Along the foot of a tall cabinet's front runs a skirting that finishes the case and takes knocks from shoes and mops; when the cabinet is pulled forward, its 860 N tips over this skirting's front edge. The yearly need is 120. It lies flat against a 1,050 mm wide wooden face frame, a level rail 900 long between two 75 mm uprights, and stands on the floor, and at both ends it meets a side skirting of the same section at a 45° mitre that starts at the frame's corner. Above it a turn button, lying level, comes down to 109 mm from the floor and must stay clear.

A skirting has to look solid and survive kicks. When the case tilts, the glue on the rail carries its 860 N: 0.01 N/mm² over 900 × 88 mm. Pine 18 thick does that cheaply, and its grain runs the same way as the frame rail behind, so it can be glued without trouble from swelling.

The section has two steps: 18 mm of projection up to 78 high, then 12 mm up to 88. The upper front corner of each step is rounded to 6 mm, leaving no sharp edge there to splinter. The bottom front edge, over which the cabinet tips, is drawn square and can splinter: ease it by 1 mm by hand when the wood is sanded. The upper edge stays 21 mm below the level button.

The back is 1,050 long, and the mitres lengthen the front to 1,086. The saw cuts the mitres and the router the profile. There are no undercuts, so the cutter reaches every face. The piece has no screw holes: glue on the rail and in the mitres holds it, and nothing shows in front.

CAD program (OpenSCAD, mm):

```openscad
// Front plinth.

$fn = 96;

WIDTH = 1050;
CORNICE_H = 80;
PLINTH_STEPS = [[88, 12], [78, 18]];  // [height, projection]
NOSE_R = 6;

length = WIDTH;
eps = 0.01;

// quarter round from the vertical face over to the top of a step
function nose(step) = [
    for (a = [0 : 360 / $fn : 90])
        [step[1] - NOSE_R + NOSE_R * cos(a), step[0] - NOSE_R + NOSE_R * sin(a)]
];

module plinth_section() {
    top = PLINTH_STEPS[0];
    step = PLINTH_STEPS[1];
    polygon(concat(
        [[0, 0], [step[1], 0]],
        nose(step),
        nose(top),
        [[0, top[0]]]
    ));
}

// plan outline with a 45 degree mitre at both ends
module mitred_plan() {
    translate([0, 0, -eps])
        linear_extrude(PLINTH_STEPS[0][0] + 2 * eps)
            polygon([
                [-eps, eps],
                [CORNICE_H, -CORNICE_H],
                [CORNICE_H, length + CORNICE_H],
                [-eps, length - eps],
            ]);
}

intersection() {
    translate([0, length + CORNICE_H, 0])
        rotate([90, 0, 0])
            linear_extrude(length + CORNICE_H * 2)
                plinth_section();
    mitred_plan();
}
```
